Background: a leaning sheet stand rests on two wheels in front and on this bar behind, which ties its two legs together.

Requirements:
- Two legs of 30 mm square tube, open at the lower end, are welded to the bar's top face 85 mm either side of its middle. Water must get out of them.
- Soft caps for 30 mm square tube push 17 mm over each end, add 4 mm to the length and stand on the floor.
- Folded, the bar stops against two bolt heads, 16 mm across flats, 180 mm either side of the middle. The caps must stay clear of them.
- Floor load: about 530 N at each end.
- No more than 500 mm long with its caps.
- 4,000 a year, used on wet sites.

The caps fix the outside at 30 mm square, and the bolt heads set a least length: the bar must still be bare beyond 190 mm from its middle. At 464 mm long, the caps begin at 215 mm, about 25 mm outside the heads. With caps it measures 472 mm, and the wide stance helps against sideways tipping.

Stock mild steel tube with a 1.5 mm wall is enough. From the cap's middle to the leg's side is about 124 mm, so 530 N gives 66 N m. On a section of roughly 1,450 mm³ that is 45 MPa.

The tube is sawn square and drilled. A 6 mm hole goes through both walls under each leg, so water from the leg runs into the bar and out below. The same holes let pretreatment drain before powder coating, which follows welding.

CAD program (CadQuery, mm):

```python
"""Foot bar, drawn along z with its middle at the origin. Its top face, which takes the legs, looks to -x."""

import cadquery as cq

TUBE, TUBE_WALL, TUBE_R = 30, 1.5, 3
UPRIGHT_X = 85
DRAIN_D = 6  # through both walls, under each leg
FOOT_L = 464


def square_tube(length, size=TUBE, wall=TUBE_WALL, radius=TUBE_R, start=0):
    plane = cq.Workplane("XY", origin=(0, 0, start))
    inner = size - 2 * wall
    outside = plane.rect(size, size).extrude(length).edges("|Z").fillet(radius)
    inside = plane.rect(inner, inner).extrude(length).edges("|Z").fillet(radius - wall)
    return outside.cut(inside)


length = FOOT_L

drains = (
    cq.Workplane("YZ")
    .pushPoints([(0, -UPRIGHT_X), (0, UPRIGHT_X)])
    .circle(DRAIN_D / 2)
    .extrude(TUBE, both=True)
)

result = square_tube(length, start=-length / 2).cut(drains)
```
